The robot's moving link bolts to this part. It carries 222 N m at peak and a tilting moment of 74 N m, and mass is tight. 1,000 a year.

Datum: the axis; z = 0 at the inner face, the link's face at z = 12.
- Link: twelve M4 on 25 radius, in pairs 24° wide centred on 30, 90, 150° and so on; 3 mm dowels at 90 and 270°.
- Crossed roller bearing: inner ring 60 bore, 8 wide, on a shim that starts at z = 0. The shim is nominally 0.2, and is picked to each ring's width. A hard plate presses on z = 0 from below. The ring wants 0.02 of squeeze.
- Six planet pins, 6 mm, on 24 radius at 0, 60, 120° and so on, reaching z = 5; at peak each brings about 650 N here.
- Six M3 screws from below on 27 radius, midway between the pins, reaching z = 4.7.
- Centre tube, 9.96 across, bonded; its head, 15 across and 2.5 high, rests at z = 8 and must stay below the link.
- A fixed ring of 71 bore surrounds the outer end.

Steel would weigh nearly three times as much, and the pins press on their holes with only 650 / (6 × 4.7) = 23 MPa. So I turn the flange from 7075, drill it on the mill and anodise it.

The bearing seat is 59.98, which leaves a film for retaining compound. Above it a shoulder 64 across starts at z = 8.18. The shim is picked so that ring and shim together are 8.20, whatever the ring's width tolerance, so the clamp squeezes the ring by 0.02 and then seats solid. The shoulder clears the fixed ring by 3.5.

A recess 35 wide and 4 deep sinks the tube's head 1.5 below the link's face. The tube's bore is 10.

Holes come from both faces. M4 threads are 7 deep and M3 threads 5.5; where they pass each other about 2 of metal remains. The dowel holes lie almost over two M3 holes, so they are only 3 deep. The pin holes are reamed to 5.98 for a press fit.

The model, in FreeCAD:

```python
"""Output flange."""

import FreeCAD as App
import Part
from FreeCAD import Vector
from math import cos, radians, sin, tan

SEAM = 0.3  # chamfer at the lower edge of the tube's bore
LEAD = 0.4  # lead-in of seats and spigots
PIN_PRESS = 0.02  # pin holes are reamed so much under size
NIP = 0.02  # each ring of the output bearing is squeezed so much when its clamp has seated
BOND = 0.04  # room for retaining compound, on the diameter
POINT = 140  # carbide drills
PITCH = {2: 0.4, 2.5: 0.45, 3: 0.5, 4: 0.7}
DOWEL_D = 3
FLANGE_D, FLANGE_H = 64, 12
RECESS_D, RECESS_H = 35, 4
FLANGE_HOLE_R, FLANGE_TAP, FLANGE_THREAD = 25, 4, 7
FLANGE_HOLES = [60 * k + 30 + a for k in range(6) for a in (-12, 12)]
FLANGE_DOWELS, FLANGE_DOWEL_DEPTH = [90, 270], 3
CROSS_ROLLER = (60, 76, 8)  # RA6008: 5,680 N dynamic, 8,680 N static
CROSS_SHIM = 0.2
OUT_M = 0.8
OUT_SUN = 40
OUT_PLANET = 20
OUT_ORBIT = OUT_M * (OUT_SUN + OUT_PLANET) / 2
PLANETS_3 = 6
OUT_PIN = 6
CAGE_SCREW_R = 27
CAGE_SCREW = 3
CAGE_THREAD = 5.5
CAGE_SCREWS = [30 + 360 / PLANETS_3 * k for k in range(PLANETS_3)]
PIN_3_DEPTH = 5
TUBE_SEAT_D = 10


def polar(r, angle):
    return r * cos(radians(angle)), r * sin(radians(angle))


def circle_of(r, angles, z=0, under=False):
    """Places on a hole circle; under: the holes are entered from below."""
    turn = App.Rotation(Vector(1, 0, 0), 180 if under else 0)
    return [App.Placement(Vector(*polar(r, a), z), turn) for a in angles]


def spaced(count, start=0):
    return [start + 360 / count * k for k in range(count)]


def half_section(*corners):
    """The (r, z) outline of a turned piece; a third number is the chamfer at that corner."""
    points = []
    for k, (r, z, *size) in enumerate(corners):
        for other in (corners[k - 1], corners[(k + 1) % len(corners)]) if size else ():
            way = Vector(other[0] - r, other[1] - z, 0).normalize() * size[0]
            points.append((r + way.x, z + way.y))
        if not size:
            points.append((r, z))
    return points


def turned(points):
    outline = [Vector(r, 0, z) for r, z in points]
    face = Part.Face(Part.makePolygon(outline + outline[:1]))
    return face.revolve(Vector(0, 0, 0), Vector(0, 0, 1), 360)


def point_length(d):
    return d / 2 / tan(radians(POINT / 2))


def tap_drill(d, thread):
    """Diameter and full depth of the hole under a blind thread."""
    return d - PITCH[d], thread + 2 * PITCH[d]


def ream_drill(d, depth):
    """Diameter and full depth of the hole under a blind reamed seat."""
    return round(d - 0.1, 1), depth + 0.6


def blind_hole(d, depth, drilled, mouth):
    """A tapped or reamed hole along -z, with its chamfered mouth and the drill's point under it."""
    core, deep = drilled(d, depth)
    return turned([(0, 0), (mouth / 2, 0), (d / 2, (d - mouth) / 2), (d / 2, -depth), (core / 2, -depth), (core / 2, -deep), (0, -deep - point_length(core))])


def mouth_of(d):
    return round(d * 1.2, 1) if d in PITCH else d + 0.5


def tapped_hole(d, thread):
    return blind_hole(d, thread, tap_drill, mouth_of(d))


def reamed_hole(d, depth):
    return blind_hole(d, depth, ream_drill, d + 0.5)


def placed(shape, places):
    return [shape.transformed(place.toMatrix()) for place in places]


FLANGE_SEAT, FLANGE_SEAT_R = CROSS_SHIM + CROSS_ROLLER[2] - NIP, (CROSS_ROLLER[0] - BOND / 2) / 2
FLANGE_SECTION = half_section(
    (TUBE_SEAT_D / 2, 0, SEAM), (FLANGE_SEAT_R, 0, LEAD), (FLANGE_SEAT_R, FLANGE_SEAT), (FLANGE_D / 2, FLANGE_SEAT), (FLANGE_D / 2, FLANGE_H, LEAD),
    (RECESS_D / 2, FLANGE_H, LEAD), (RECESS_D / 2, FLANGE_H - RECESS_H), (TUBE_SEAT_D / 2, FLANGE_H - RECESS_H, LEAD))

flange = turned(FLANGE_SECTION)
holes = placed(tapped_hole(FLANGE_TAP, FLANGE_THREAD), circle_of(FLANGE_HOLE_R, FLANGE_HOLES, FLANGE_H))
holes += placed(reamed_hole(DOWEL_D, FLANGE_DOWEL_DEPTH), circle_of(FLANGE_HOLE_R, FLANGE_DOWELS, FLANGE_H))
holes += placed(reamed_hole(OUT_PIN - PIN_PRESS, PIN_3_DEPTH), circle_of(OUT_ORBIT, spaced(PLANETS_3), under=True))
holes += placed(tapped_hole(CAGE_SCREW, CAGE_THREAD), circle_of(CAGE_SCREW_R, CAGE_SCREWS, under=True))

result = flange.cut(holes)
Part.show(result)
```
